On a walking robot's joint motor, the cables need a small housing where they plug on to the motor's own leads. Heights are from the motor's foot.

- Motor: 58 mm square, 66 mm long, with two M3 threads in its flat side at height 41, 18.5 mm each side of the middle. Its leads come out of that side above height 55.
- Main cable: panel socket M20 × 1.5 with a 27 mm body, entering from the motor's far end, 17 mm off its side. The contacts reach 15 mm inside.
- Conduit fitting: M16 × 1.5, pointing straight away from the motor at height 34.
- Sensor plug: M8, from the foot end, in line with the main socket.
- Cable screens are earthed to the motor through the housing.
- Load: only the weight of the cables. Dry indoor use.
- Six are needed a year.

The M20 socket sets the size. Its axis lies 17 mm off the motor, so a box 34 mm deep leaves 7 mm beside the thread on either side. A width of 30 mm covers the 27 mm plug body.

I mill it from 6061-T6, which is strong enough for cable weight, and leave it bare so that the screens have a conducting path to the motor. One pocket, 26 × 40 mm and open toward the motor, makes room for the leads and their plugs.

The end walls are 5 mm thick, which gives the M20 × 1.5 thread about three turns. The outer wall with the M16 thread is 4 mm. The side walls have no thread and carry only the ears, so they are 2 mm. Two ears, 4 mm thick, take the M3 screws outside the box, so it can be removed without reaching inside.

The part in build123d (millimetres):

```python
"""Terminal box. x is measured from the motor's axis, z from its foot."""

from build123d import *

X = Vector(1, 0, 0)
Z = Vector(0, 0, 1)
LEAD = 0.5  # lead-in chamfers
CLEARANCE = {3: 3.4, 4: 4.5, 5: 5.5, 6: 6.6, 8: 9}
MOTOR, MOTOR_LONG = 58, 66
BOX_WIDE, BOX_THICK, BOX_SPAN = 30, 34, (16, MOTOR_LONG)  # terminal box on the motor
BOX_WALL, BOX_EAR = 4, 4
LOOP_PLUG_Z, TRUNK_PLUG_X = 34, 46
TRUNK_THREAD = 20
LOOP_THREAD = 16
SENSOR_THREAD = 8
BOX_SPOTS = [(y, sum(BOX_SPAN) / 2) for y in (18.5, -18.5)]


def facing(spot, out):
    """A place on a face whose outward normal is out."""
    return Plane(origin=spot, z_dir=out).location


def on_x(x, spots):
    return [(x, y, z) for y, z in spots]


def section(points):
    """Half a section through a round piece, from (diameter, z) points."""
    points = [p for k, p in enumerate(points) if p != points[k - 1]]
    return Face(Wire.make_polygon([(d / 2, 0, z) for d, z in points]))


def sink(spots, out, wall):
    """Cuts a round hole at each spot; wall lists (diameter, depth) from the mouth down."""
    cutter = Solid.revolve(section([(0, 0)] + [(d, -z) for d, z in wall] + [(0, -wall[-1][1])]), 360, Axis.Z)
    with Locations(*[facing(spot, out) for spot in spots]):
        add(cutter, mode=Mode.SUBTRACT)


def bored(spots, out, *steps, lead=LEAD):
    """A stepped bore: (diameter, down to depth) for each step."""
    starts = [0] + [z for _, z in steps]
    wall = [point for (d, z), z0 in zip(steps, starts) for point in ((d, z0), (d, z))]
    sink(spots, out, [(steps[0][0] + 2 * lead, 0), (steps[0][0], lead)] + wall[1:])


def drilled(spots, out, d, depth):
    bored(spots, out, (d, depth), lead=0)


def corners_at(sketch, test):
    return [v for v in sketch.vertices() if test(v.X, v.Y)]


low, high = BOX_SPAN
back = Plane.YZ.offset(MOTOR / 2).shift_origin((MOTOR / 2, 0, (low + high) / 2))
with BuildPart() as box:
    with BuildSketch(back) as foot:
        RectangleRounded(BOX_WIDE, high - low, 3)
        ear = [(BOX_WIDE / 2, -12), (BOX_SPOTS[0][0] + 4, -4), (BOX_SPOTS[0][0] + 4, 4), (BOX_WIDE / 2, 12)]
        Polygon(*ear, *[(-y, -z) for y, z in ear], align=None)
        fillet(corners_at(foot, lambda y, z: abs(z) < 13), 5)
    extrude(amount=BOX_EAR)
    with BuildSketch(back):
        RectangleRounded(BOX_WIDE, high - low, 3)
    extrude(amount=BOX_THICK)
    with BuildSketch(back):  # room for the plugs of stator, brake and encoders
        RectangleRounded(BOX_WIDE - 4, high - low - 2 * BOX_WALL - 2, 5)
    extrude(amount=BOX_THICK - BOX_WALL, mode=Mode.SUBTRACT)
    drilled([(MOTOR / 2 + BOX_THICK, 0, LOOP_PLUG_Z)], X, LOOP_THREAD, BOX_WALL)
    drilled([(TRUNK_PLUG_X, 0, high)], Z, TRUNK_THREAD, BOX_WALL + 3)
    drilled([(TRUNK_PLUG_X, 0, low)], -Z, SENSOR_THREAD, BOX_WALL + 1)  # for the foot sensor's plug
    drilled(on_x(MOTOR / 2 + BOX_EAR, BOX_SPOTS), X, CLEARANCE[3], BOX_EAR)

result = box.part
```
